All the works of a wall clock mount on this dark ground plate, 30,000 a year, and a thumb pressing in a cell pushes it forward with 45 N. From the hands' axis at the wall (z toward the room), it rests at z = 30 on six screw pillars at radius 166, every 60° from 3 o'clock, inside a bore of 169.7 mm radius, with tie screws at (-38, 0) and (51, 0) from z = 19; a 56 mm square movement sits behind it, its 8 mm bush clamping a bridge hub at z = 40.4, and bridge legs land on z = 32 at (-51, 115.5), (-119, -30.5), (122.5, -10.5) and (54.5, -118). Nine 3 mm pins carry gears with backs at z = 33.5, at (-41.7, -44.2), (57.1, -29.9), (-51.5, 49.1), (11.3, -105.6), (-102.2, 1.8), (75.4, 29.9), (55.9, 72.6), (14.5, 50.6) and (9.1, 99); a gear drive's face lies at z = 22, its 8 mm bush at (12.5, -70), its ears 41 mm either side of y = -78. A dial ring stands on the plate's front, its foot from radius 143.1 to 145.1, with a notch 4.4 mm wide at 12 o'clock for a key. There the case is thickened inside, 24 mm wide, for the stem of a crown, whose screw head reaches in to y = 166.3. At the back the case has a hatch of 71 x 154 mm about (6.5, -48), with walls up to z = 15.7.

So many seats in one piece call for a moulding, here in black ABS. The sheet is only 2 mm thick; ribs 1.4 mm thick and 14 mm deep run on toward the rim and take the thumb's push, together with the two tie posts. The same ribs form the well round the movement, where two of them stand 58 mm apart and stop its body from turning.

A cored turret 21 mm across rises to z = 40.4, with a sleeve inside it that carries the nut's clamping force. Two rails and two bosses hold the gear drive 8 mm behind the sheet.

Each pin presses into a 2.97 mm hole 5.3 mm deep. Rings behind the gears' rims, 0.4 mm short of them, limit their tilt. The six edge holes are open slots, so a difference in shrinkage does not matter.

The model, in FreeCAD:

```python
"""Gear plate."""

from math import cos, radians, sin, tan
import FreeCAD as App
import Part
from FreeCAD import Vector


def polar(r, angle, about=(0, 0)):
    return about[0] + r * cos(radians(angle)), about[1] + r * sin(radians(angle))


DRAFT, BLEND = 0.75, 0.5
PILOT_D, CLEAR_D, BOSS_D = 2.3, 3.6, 6.5  # for 2.9 tapping screws
CASE_SCREWS, CASE_SCREWS_R = 6, 166
TIE_SCREWS, TIE_Z = [(-38, 0), (51, 0)], 19  # hold the gear plate to the back on both sides of the movement
HATCH_AT, HATCH_W, HATCH_L, HATCH_H = (6.5, -48), 71, 154, 15.7  # opening to movement and motor, with a finger's room at one end of each cell
RIB_T = 1.3
DIAL_OUT = 144.6
KEY_W, KEY_H = 4, 2.5  # keeps 12 o'clock under the crown
PLATE_R, PLATE_BACK, PLATE_FRONT = 169.2, 30, 32
TURRET_D, TURRET_TOP, BUSH_HOLE = 21, 40.4, 8.3  # for the movement's M8 x 0.75 bush
POCKET_W = 58  # for a 56 mm quartz movement
BEAM_T, BEAM_BACK, BEAM_R = 1.4, HATCH_H + 0.3, 160  # the walls round movement and motor run on to the rim
MOTOR_FACE, MOTOR_RAILS = 22, (-50, -97)  # the motor lies on two rails and two bosses
PIT_AT, PIT_D = (42.5, 29), 3  # a small round pit in the black ground
PIN_D = 3
PIN_TIGHT = 0.03
PIN_SEAT = 32.5
PIN_TAIL = 5
LEGS = [(-51, 115.5), (-119, -30.5), (122.5, -10.5), (54.5, -118)]
MODULE = 1.25
GEAR_BACK = 33.5
END_FLOAT = 0.4
LARGE = 75
HOLED = 50
MEDIUM = 36
SMALL = 25
PINION = 21
PIP_DEEP = 0.4
MOTOR_AT = (12.5, -70)  # behind the bridge's open eye
TRAIN = {  # gear: its teeth, its driver, and the way it lies from that
    "lower left": (LARGE, "motor", 154.5),
    "right": (LARGE, "motor", 42),
    "upper left": (LARGE, "lower left", 96),
    "bottom": (MEDIUM, "motor", 268),
    "left": (MEDIUM, "upper left", 223),
    "outer idler": (SMALL, "right", 73),
    "upper right": (HOLED, "outer idler", 114.5),
    "inner idler": (SMALL, "upper right", 208),
    "top": (MEDIUM, "upper right", 150.5),
}
TEETH, AT = {"motor": PINION}, {"motor": MOTOR_AT}
for gear, (teeth, driver, way) in TRAIN.items():
    TEETH[gear], AT[gear] = teeth, polar(MODULE * (teeth + TEETH[driver]) / 2, way, AT[driver])
PINS = [AT[gear] for gear in TRAIN]
SEAT_W = 24
UP = Vector(0, 0, 1)


def lean(height):
    return abs(height) * tan(radians(DRAFT))


def turned(*outline):
    """A round body from its (r, z) outline."""
    points = [Vector(r, 0, z) for r, z in outline]
    return Part.Face(Part.makePolygon(points + points[:1])).revolve(Vector(), UP, 360)


def post(d, root, tip):
    """A round boss or core, d across at its root, drafted toward its tip."""
    height = tip - root
    return Part.makeCone(d / 2, d / 2 - lean(height), abs(height), Vector(0, 0, root), Vector(0, 0, height))


def wall(length, width, root, tip):
    """A wall along x, drafted likewise."""
    at_root, at_tip = width / 2, width / 2 - lean(tip - root)
    outline = [(-at_root, root), (at_root, root), (at_tip, tip), (-at_tip, tip), (-at_root, root)]
    section = Part.Face(Part.makePolygon([Vector(-length / 2, across, z) for across, z in outline]))
    return section.extrude(Vector(length, 0, 0))


def placed(body, points):
    """Copies of a body at the given points."""
    return [body.translated(Vector(px, py, 0)) for px, py in points]


MOTOR_W = 56
MOTOR_L = 72
MOTOR_BUSH = 8
MOTOR_MID = (MOTOR_W - MOTOR_L) / 2
MOTOR_EARS = 82
MOTOR_SCREWS = [(MOTOR_AT[0], MOTOR_AT[1] + MOTOR_MID + side * MOTOR_EARS / 2) for side in (-1, 1)]

floor = PIN_SEAT - PIN_TAIL - 0.3
(x, y), half_w, half_l = HATCH_AT, (HATCH_W + BEAM_T) / 2, (HATCH_L + BEAM_T) / 2
plate_t = PLATE_FRONT - PLATE_BACK

plate = Part.makeCylinder(PLATE_R, plate_t, Vector(0, 0, PLATE_BACK))
# clears the stem's seat and screw
plate = plate.cut(Part.makeBox(SEAT_W + 2, 8, plate_t, Vector(-(SEAT_W + 2) / 2, PLATE_R - 4, PLATE_BACK)))
# open slots take up a difference in shrinkage
slot = Part.makeCylinder(CLEAR_D / 2, plate_t, Vector(CASE_SCREWS_R, 0, PLATE_BACK)).fuse(
    Part.makeBox(2 * 0.02 * CASE_SCREWS_R, CLEAR_D, plate_t, Vector(CASE_SCREWS_R, -CLEAR_D / 2, PLATE_BACK))
)
plate = plate.cut([slot.rotated(Vector(), UP, i * 360 / CASE_SCREWS) for i in range(CASE_SCREWS)])

# seat and key of the dial ring
seat = Part.makeCylinder(DIAL_OUT - 2.3, KEY_H, Vector(0, 0, PLATE_FRONT)).cut(
    Part.makeCylinder(DIAL_OUT - 2.3 - RIB_T, KEY_H, Vector(0, 0, PLATE_FRONT))
)
plate = plate.fuse(seat)
plate = plate.fuse(Part.makeBox(KEY_W, 5, KEY_H, Vector(-KEY_W / 2, DIAL_OUT - 0.5 - 2.5, PLATE_FRONT)))

for gear in AT:  # rings behind the rims keep the gears from tilting out of mesh; the pinion runs on its own
    rest, top = MODULE * TEETH[gear] / 2 - 3, GEAR_BACK - END_FLOAT * (gear != "motor")
    ring = turned((rest, PLATE_FRONT), (rest - 0.1, top), (rest - RIB_T + 0.1, top), (rest - RIB_T, PLATE_FRONT))
    plate = plate.fuse(placed(ring, [AT[gear]]))

# the upper two cross walls keep the movement from turning
beam = wall(2 * BEAM_R, BEAM_T, PLATE_BACK, BEAM_BACK)
beams = placed(beam, [(0, y + half_l)])
beams += placed(beam.rotated(Vector(), UP, 90), [(x - half_w, 0), (x + half_w, 0)])
for levels, back in (((-(POCKET_W + BEAM_T) / 2, y - half_l), BEAM_BACK), (MOTOR_RAILS, MOTOR_FACE)):
    beams += placed(wall(2 * half_w, BEAM_T, PLATE_BACK, back), [(x, across) for across in levels])
beams = beams[0].multiFuse(beams[1:]).common(
    turned((0, PLATE_BACK), (BEAM_R, PLATE_BACK), (BEAM_R - 0.5, PLATE_BACK - 2), (BEAM_R - 25, BEAM_BACK), (0, BEAM_BACK))
)
plate = plate.fuse(beams)

for screws, end in ((TIE_SCREWS, TIE_Z), (MOTOR_SCREWS, MOTOR_FACE)):
    plate = plate.fuse(placed(post(BOSS_D, PLATE_BACK, end), screws))
    plate = plate.cut(placed(post(PILOT_D + 0.1, end, PLATE_BACK), screws))

plate = plate.fuse(post(TURRET_D, PLATE_FRONT, TURRET_TOP)).removeSplitter()
turret_foot = App.BoundBox(
    -TURRET_D / 2 - 1, -TURRET_D / 2 - 1, PLATE_FRONT - 0.1,
    TURRET_D / 2 + 1, TURRET_D / 2 + 1, PLATE_FRONT + 0.1,
)
plate = plate.makeFillet(2 * BLEND, [edge for edge in plate.Edges if turret_foot.isInside(edge.BoundBox)])
plate = plate.cut(post(TURRET_D - 4, PLATE_BACK, TURRET_TOP - 2))
plate = plate.fuse(post(BUSH_HOLE + 3.6, TURRET_TOP - 2, PLATE_BACK))  # the nut clamps through this sleeve
plate = plate.cut(post(BUSH_HOLE + 2 * lean(TURRET_TOP - PLATE_BACK), PLATE_BACK, TURRET_TOP))

plate = plate.fuse(placed(post(BOSS_D, PLATE_FRONT, PIN_SEAT), PINS))
plate = plate.fuse(placed(post(BOSS_D, PLATE_BACK, floor - 1.3), PINS))
plate = plate.cut(placed(Part.makeCylinder((PIN_D - PIN_TIGHT) / 2, PIN_SEAT - floor, Vector(0, 0, floor)), PINS))
plate = plate.cut(placed(post(PIT_D, PLATE_FRONT, PLATE_FRONT - PIP_DEEP), [PIT_AT]))
plate = plate.cut(placed(Part.makeCylinder(CLEAR_D / 2, plate_t, Vector(0, 0, PLATE_BACK)), LEGS))
plate = plate.cut(
    Part.makeCylinder(MOTOR_BUSH / 2 + 0.1, plate_t, Vector(*MOTOR_AT, PLATE_BACK))  # centres the motor
)

result = plate.removeSplitter()
Part.show(result)
```
